Each drive wheel of a 2.5 kg cleaning robot needs a hub between its axle and its tyre, 200,000 a year in all. Taking the wheel's inner face as datum, the rubber tyre is 17 mm wide with an inner radius of 27.4 mm, and the 4 mm steel axle has a flat 1.5 mm from its centre, from 2.5 mm outward to 17. The gear case ends 0.3 to 1 mm short of the datum, except for a bearing boss of 5.1 mm radius that reaches 1 mm past it and a screw head, 22.5 mm from the axle, that reaches 0.8 past it. The wheel carries up to 12 N, sees 0.58 N m if it jams, and runs among dust, hair and water.

The flat has the hardest job. In a jam 580 N mm acts at about 0.9 mm from the centre, so some 660 N press on half the flat, 1.3 x 14.5 mm: 34 MPa on average and about twice that at the flat's edge. That calls for the full length of the flat and a tough plastic, so I mould the hub in nylon; a repeated stall is still to be tested. The bore is 0.08 mm under size and holds by its press fit.

The hub is a cup, open toward the gear case, with a 2 mm web on the outside. This leaves room for the bearing boss and the screw head, and gives a clean outer face. Six ribs, 1.3 mm thick and 8 high, tie the bore to the rim, which is about 1.7 mm thick.

The outer radius falls with the draft from 28.1 mm at the datum to 27.9 at the outer face. It stretches the tyre by 2.6 % at the one and 1.9 % at the other, enough to grip it. The bore's boss starts 2.5 mm in from the datum and so clears the bearing by 1.5.

The model, in CadQuery:

```python
"""Hub."""

import math

import cadquery as cq

WALL = 2
RIB = 1.6
DRAFT = 0.6
PRESS = 0.08
AXLE_D = 4
AXLE_FLAT = 1.5
WHEEL_W = 17
HUB_R = 28
HUB_SEAT = 2.5


def d_section(plane, grow=0.0):
    r = AXLE_D / 2 + grow
    flat = AXLE_FLAT + grow
    half = math.sqrt(r**2 - flat**2)
    return plane.moveTo(-half, flat).threePointArc((0, -r), (half, flat)).close()


# underside of the web, looking down into the hub
web = cq.Plane(origin=(0, 0, WHEEL_W - WALL), xDir=(1, 0, 0), normal=(0, 0, -1))

body = cq.Workplane("XY").circle(HUB_R + 0.1).extrude(WHEEL_W, taper=DRAFT)
cavity = cq.Workplane("XY").circle(HUB_R - RIB).extrude(WHEEL_W - WALL, taper=DRAFT)
boss = cq.Workplane(web).circle(4.2).extrude(WHEEL_W - WALL - HUB_SEAT, taper=DRAFT)
ribs = (
    cq.Workplane(web)
    .polarArray((3 + HUB_R - 1) / 2, 0, 360, 6)
    .rect(HUB_R - 1 - 3, 2 * 0.65)
    .extrude(WHEEL_W - WALL - 7, taper=DRAFT)
)
bore = d_section(cq.Workplane("XY"), -PRESS / 2).extrude(WHEEL_W)

result = body.cut(cavity).union(boss).union(ribs).cut(bore)
```
